On the outboard end of a drum pedal's axle, a sleeve carries the rocker that works the return spring. All distances run outboard from the outer bearing's face. The sleeve slides on a 9.98 mm journal and must press against the bearing's inner ring, 13.8 mm outside, without touching the parts around it, because it sets the axle's end play. The rocker has a 14 mm bore and lies from 1.5 to 12.5 mm; one screw clamps it at any angle, against up to 2.3 Nm from the spring. A flat on the journal, centred at 17 mm and 4.1 mm from the axis, is there for locking the sleeve. The spring's hanger passes 11 mm from the axis. 30,000 a year are needed, with a finish that stands handling.

Every surface is round except one threaded hole, so this is a turned part: free-cutting steel 11SMnPb30 from bar, reamed, tapped and chromed.

The bore is 10 mm, a sliding fit on the journal, so the sleeve can be pushed home against the bearing before it is locked. No chain of lengths then sets the end play. The bore is plugged for the chroming, because a coat only 0.01 mm thick would take up its 0.02 mm of play. The inner end is 13.92 mm in diameter with a 0.3 mm chamfer, which leaves a 13.3 mm face that stays on the inner ring.

That same 13.92 mm neck is the rocker's seat, smooth all round so that any angle can be clamped. It ends at 12.7 mm in a shoulder, 0.2 mm past the rocker. Beyond it the body grows to 16 mm, still 3 mm clear of the hanger. This gives the M4 locking screw 3 mm of wall to thread into, where the neck would give only 2 mm. The sleeve is 22.5 mm long.

The model, in OpenSCAD:

```openscad
// Sleeve.

$fn = 96;

POST_OUT = 59.5;
BEARING_BORE = 10;
SLEEVE_X = [POST_OUT, 82];
SLEEVE_D = 16;
ROCKER_BORE = 14;  // the sleeve is necked down in the rocker, which leaves the rocker more wall round its bore
FLAT_X = 76.5;
ROCKER_X = 61;
ROCKER_T = 11;

SLIP_D = ROCKER_BORE - 0.08;
SLEEVE_L = SLEEVE_X[1] - SLEEVE_X[0];
NECK_L = ROCKER_X + ROCKER_T + 0.2 - SLEEVE_X[0];

neck = SLIP_D / 2;
r = SLEEVE_D / 2;
bore = BEARING_BORE / 2;

module sleeve() {
    rotate_extrude()
        polygon([
            [bore, 0], [neck - 0.3, 0], [neck, 0.3], [neck, NECK_L], [r - 0.5, NECK_L], [r, NECK_L + 0.5],
            [r, SLEEVE_L - 0.7], [r - 0.7, SLEEVE_L], [bore, SLEEVE_L],
        ]);
}

// radial hole through the +y wall into the bore
module radial_hole() {
    translate([0, 0, FLAT_X - SLEEVE_X[0]])
        rotate([-90, 0, 0])
            cylinder(d = 4, h = r + 1);
}

difference() {
    sleeve();
    radial_hole();
}
```
